A small trimmer stands on a circuit board inside a leak sensor, under an open screwdriver hole in the cover. We need 20,000 a year of the part that keeps hosed water (IP66) from getting past the trimmer into the case.

Measured from the board's top face: the trimmer is 4.5 mm square and 2.6 high, and the underside of the cover is at 3.0. The hole is 3.8 across and centred on the trimmer. Before the cover goes on, liquid epoxy is poured round the trimmer up to 1.8. It must cover the solder terminals at the trimmer's foot, on two opposite sides, but must not reach the rotor on top. The part is pushed on by hand and has to stay put until the resin cures. Nothing moves afterwards except the rotor, which must stay free.

One sleeve can do both jobs: dam the resin first, then seal against the cover. I mould it in liquid silicone, about 40 Shore A, gated and parted at the foot so that the sealing rim has no flash.

The bore is 4.3 mm square, so it stretches by 0.2 over the trimmer and grips without glue. The wall is 0.6. Free height is 3.4 mm; the cover presses it to 3.0. By then the resin has cured round the lowest 1.8 and confines the rubber there, so the 1.6 above it takes the whole 0.4: a squeeze of 25%, still usual for a static silicone seal. Even where it is not stretched, the rim starts 2.15 mm from the centre, and the hole's edge is at 1.9, so the whole rim bears on the cover.

Two arches at the foot, 3.7 wide and 1 mm high, let the resin in to the terminals. Above them the closed wall hugs the trimmer past the resin's level of 1.8 and keeps it off the rotor.

The model, in OpenSCAD:

```openscad
// Trimmer seal. Free. It stands on the board, stretched round the trimmer: a dam for the resin, and then the seal of the trimmer's hole.

$fn = 96;

TRIMMER_W = 4.5;
TRIMMER_H = 2.6;
// sleeve round the trimmer, pressed by the cover
SEAL_WALL = 0.6;
SEAL_GRIP = 0.1;
SEAL_SQUEEZE = 0.4;
SEAL_R = 0.2;
// arches in the sleeve let the resin cover the trimmer's terminals
ARCH_W = 3.7;
ARCH_H = 1;
TRIMMER_GAP = 0.4;  // the cover is welded clear of the trimmer

eps = 0.01;

bore = TRIMMER_W - 2 * SEAL_GRIP;
height = TRIMMER_H + TRIMMER_GAP + SEAL_SQUEEZE;

module hollow() {
    offset(r = SEAL_R)
        square(bore - 2 * SEAL_R, center = true);
}

module arches() {
    translate([-bore, -ARCH_W / 2, -eps])
        cube([2 * bore, ARCH_W, ARCH_H + eps]);
}

module seal() {
    difference() {
        linear_extrude(height)
            difference() {
                offset(r = SEAL_WALL) hollow();
                hollow();
            }
        arches();
    }
}

seal();
```
